A toothed ring turns on the flat deck of a welding positioner. A fixed guard round it parts in two halves. This part is one quarter of the guard, from the pinion's housing to the parting. Datum: ring axis and deck; angle 0° points at the pinion.

- Tooth tips turn at radius 297 mm. A hub of radius 315 mm turns above, its underside 100 mm over the deck.
- The pinion's housing has straight walls, with inner faces 77 mm either side of the 0° line. They end 300 mm from the ring axis. At 45° a tab holds this part down.
- The parting is at 90°, and the other half begins 0.1° beyond it. Its strap, outer radius 307 mm, reaches behind this part and has M4 threads 15 mm from the parting, 20 and 75 mm above the deck.
- Nothing may stick out at the parting.
- Keeps grease in, spatter and fingers out. 40 a year.

The strap fixes the inner radius at 307 mm, which leaves 10 mm to the turning teeth. A strip of 3 mm DC01, laser-cut flat and then rolled, makes the outer radius 310 mm. Rolling suits 40 a year, because it needs no die.

The strip is 95 mm high, so it covers the teeth and stays 5 mm below the turning hub. It starts at 14°, where its end lies 75 mm from the centre line. That is 2 mm past the inner face of the housing's wall, so the wall's end stands against solid sheet and can be welded in the corner. It ends at 89.9°; the missing 0.1° is half a millimetre, and with as much missing from the other half the gap at the parting is 1.1 mm.

Two M4 countersunk screws go into the strap. Their recess is 9 mm across and 2.25 mm deep, so 3 mm sheet takes the heads flush and still has some wall beneath them.

CAD program (OpenSCAD, mm):

```openscad
// Table wing.

$fn = 96;

CLEARANCE_4 = 4.5;
SUNK_HEAD_4 = 9;  // ISO 10642
SHEET = 3;
TABLE_GUARD_R = 310;
TABLE_GUARD_LOBE = 80;
TABLE_GUARD_DEPTH = 95;
SEAM = 0.1;
STRAP_LAP = 30;
SEAM_SCREW_Z = 20;
eps = 0.01;

// Half the angle that the band leaves open for the pinion, which lies on +x.
function guard_gap(r, lobe) = asin((lobe - SHEET - 2) / r);

lap = STRAP_LAP / TABLE_GUARD_R * 180 / PI;

// A place on a cylinder about z, looking outward.
module radial(radius, angle, z) {
    rotate([0, 0, angle])
        translate([radius, 0, z])
            rotate([0, 90, 0])
                children();
}

module rolled_strip(r, t, start, end, low, width) {
    rotate([0, 0, start])
        rotate_extrude(angle = end - start, $fn = 720)
            translate([r - t, low])
                square([t, width]);
}

// Countersunk hole, going down from z = 0.
module counter_sink_hole(d, head_d, depth) {
    translate([0, 0, -depth])
        cylinder(h = depth + eps, d = d);
    translate([0, 0, -head_d / 2])
        cylinder(h = head_d / 2 + eps, r1 = 0, r2 = head_d / 2 + eps);
}

module wing() {
    difference() {
        rolled_strip(
            r = TABLE_GUARD_R,
            t = SHEET,
            start = guard_gap(TABLE_GUARD_R, TABLE_GUARD_LOBE),
            end = 90 - SEAM,
            low = 0,
            width = TABLE_GUARD_DEPTH
        );
        for (z = [SEAM_SCREW_Z, TABLE_GUARD_DEPTH - SEAM_SCREW_Z])
            radial(TABLE_GUARD_R, 90 - lap / 2, z)
                counter_sink_hole(CLEARANCE_4, SUNK_HEAD_4, 2 * SHEET);
    }
}

wing();
```
